Power for a robot's wrist comes from motors behind the elbow, and this shaft carries it forward through the hollow forearm. At the rear it ends in the hub of a toothed coupling; at the front, 712 mm away, in a rigid sleeve that joins it to a stub shaft. Hub and sleeve both have a 20 mm bore with a 6 mm keyway. The stub's bearing lies up to 84 mm beyond the shaft's front end, and nothing supports the shaft in between. It passes 36 N m at peak, in both directions, at up to 3,700 rpm. Each robot has three, so plan for 900 a year.

Speed is the concern, not torque. At 36 N m a plain 20 mm bar sees 23 MPa in torsion, so torque alone would let it stay ground bar as bought.

Whirling is closer. Held at its own ends, 712 mm of this bar whirls at about 4,800 rpm. Counted to the stub's bearing, a free span of 796 mm gives about 3,850 rpm, against 3,700 in use. The truth lies between the two, depending on how firmly that bearing holds the stub. A shaft should run at no more than about 80% of its whirling speed, so 3,700 rpm asks for 4,625, and a plain 20 mm bar may miss that by 775.

So the shaft is 28 mm thick between its ends, with 40 mm at each end left at 20 mm for hub and sleeve. Over the same 796 mm, 28 mm all along would whirl at 3,850 x 28/20 = 5,390 rpm. The thinner ends and the stub take about 3% off, which leaves about 5,200, or 575 more than is asked. The forearm has room for it, since the hub, 36 mm across, passes through at assembly. A run-up test still has to confirm the speed.

The shaft is 28 mm bar in 42CrMo4, sawn to length, with its ends turned to 20 mm and chamfered 0.5 mm. Each shoulder has a radius of 1 mm, so that no crack starts in a sharp corner. Each end has one milled keyway, 18 mm long and 3.5 mm deep, with its middle 16 mm from the end. There are no grooves, and hub and sleeve stop short of the shoulders: they are held by their own set screws.

The part in CadQuery (millimetres):

```python
"""Drive shaft."""

import cadquery as cq

LEAD_IN = 0.5
FOREARM_LENGTH = 1025
WRIST_MOTOR_SHAFT_L = 40
SHAFT = 20
KEY_W, KEY_L, KEY_SEAT, KEY_FROM_END = 6, 18, 3.5, 16  # DIN 6885 A
ARM_REAR = -370
STUB_REAR = -637
HUB_AT = WRIST_MOTOR_SHAFT_L + 4
DRIVE_SHAFT_REAR = ARM_REAR - FOREARM_LENGTH + HUB_AT
DRIVE_SHAFT_L = STUB_REAR - 2 - DRIVE_SHAFT_REAR


def keyway(at):
    return (
        cq.Workplane("YZ", origin=(SHAFT / 2 - KEY_SEAT, 0, at))
        .rect(KEY_W, KEY_L)
        .extrude(KEY_W)
        .edges("|X")
        .fillet(KEY_W / 2 - 0.01)
    )


BODY_D, SEAT_L, SHOULDER_R = 28, 40, 1  # thick between its ends, against whirling; hub and sleeve sit on the ends

body = (
    cq.Workplane("XY", origin=(0, 0, SEAT_L))
    .circle(BODY_D / 2)
    .extrude(DRIVE_SHAFT_L - 2 * SEAT_L)
)

piece = (
    cq.Workplane("XY")
    .circle(SHAFT / 2)
    .extrude(DRIVE_SHAFT_L)
    .union(body)
    # the inner corner of each shoulder
    .edges("%CIRCLE")
    .filter(
        lambda e: e.radius() < BODY_D / 2 - 1
        and SEAT_L / 2 < e.Center().z < DRIVE_SHAFT_L - SEAT_L / 2
    )
    .fillet(SHOULDER_R)
    .faces("<Z or >Z")
    .edges()
    .chamfer(LEAD_IN)
)

for middle in (KEY_FROM_END, DRIVE_SHAFT_L - KEY_FROM_END):
    piece = piece.cut(keyway(middle))

result = piece
```
